- The inner ring of a slewing bearing has a radial hole through which its balls are loaded. This piece shuts the hole for good and completes the raceway.
- Ring, measured from its axis: bore radius 50, outside radius 104.5. The hole is 31 in diameter, centred on the raceway.
- Balls: 30 in diameter on a 210 circle, touching the groove at 45 degrees above and below its middle. The groove's arcs have a radius of 15.5.
- A 6 mm dowel, parallel to the ring's axis, crosses the hole at radius 65 and is tight in the ring.
- Cables pass through the ring's bore, so nothing may stand into it.
- Load: up to 40 kN on a ball. Ball and tracks then give by an estimated 0.15 mm along the contact.
- Greased and sealed in. 300 a year.

The ring's track is hardened and ground; a small plug can't be matched to it to the last hundredth. A proud edge would be hammered by every ball. So I let the plug carry nothing.

Its share of the groove lies 0.3 deeper. At the 45-degree contact that leaves 0.3 x cos 45° = 0.21 mm, more than the 0.15 by which a loaded ball sinks. The plug can therefore stay soft.

It is turned from 42CrMo4 to 30.96, a close slip fit in the 31 hole, and parted off at 47. From the bore at radius 50 it reaches radius 97, beyond the balls' contact line at 94.4, so the groove has no gap there. The raceway is milled with a ball cutter. A reamed 6 mm cross hole, 15 from the inner end, takes the dowel, which stops the plug from sliding or turning.

CAD program (CadQuery, mm):

```python
"""Filling plug. Shuts the hole that the balls go in by; its share of the raceway is relieved, as it stays soft.

z = 0 is the plug's inner end and z points outward; the ring's axis runs parallel to y at z = -50.
"""

from math import cos, radians, sqrt
import cadquery as cq

CABLE_BORE = 100
RACE_D = 210
BALL_D = 30
BALL_PLAY = 0.06
ARCH_R = 15.5
ARCH_SHIFT = (ARCH_R - (BALL_D + BALL_PLAY) / 2) * cos(radians(45))
PLUG_D = BALL_D + 1
PLUG_L = 47
PLUG_PLAY = 0.04
PLUG_RELIEF = 0.3
PLUG_PIN_R = 65
PLUG_PIN_D = 6


def raceway(z, side):
    """Two arcs that touch the balls at 45 degrees; side is 1 in the outer ring and -1 in the inner."""
    mid = RACE_D / 2 - side * ARCH_SHIFT
    half = sqrt(ARCH_R**2 - ARCH_SHIFT**2)
    rise = ARCH_R - ARCH_SHIFT
    return (
        cq.Workplane("XY", origin=(0, 0, z))
        .moveTo(mid - half, 0)
        .threePointArc((mid, rise), (mid + half, 0))
        .threePointArc((mid, -rise), (mid - half, 0))
        .close()
        .revolve(360, (0, 0, 0), (0, 1, 0))
    )


pin_hole = (
    cq.Workplane("XZ", origin=(0, 0, PLUG_PIN_R - CABLE_BORE / 2))
    .circle(PLUG_PIN_D / 2)
    .extrude(PLUG_D / 2, both=True)
)

result = (
    cq.Workplane("XY")
    .circle((PLUG_D - PLUG_PLAY) / 2)
    .extrude(PLUG_L)
    .faces(">Z")
    .edges()
    .chamfer(0.5)
    .cut(raceway(-CABLE_BORE / 2 - PLUG_RELIEF, -1))
    .cut(pin_hole)
)
```
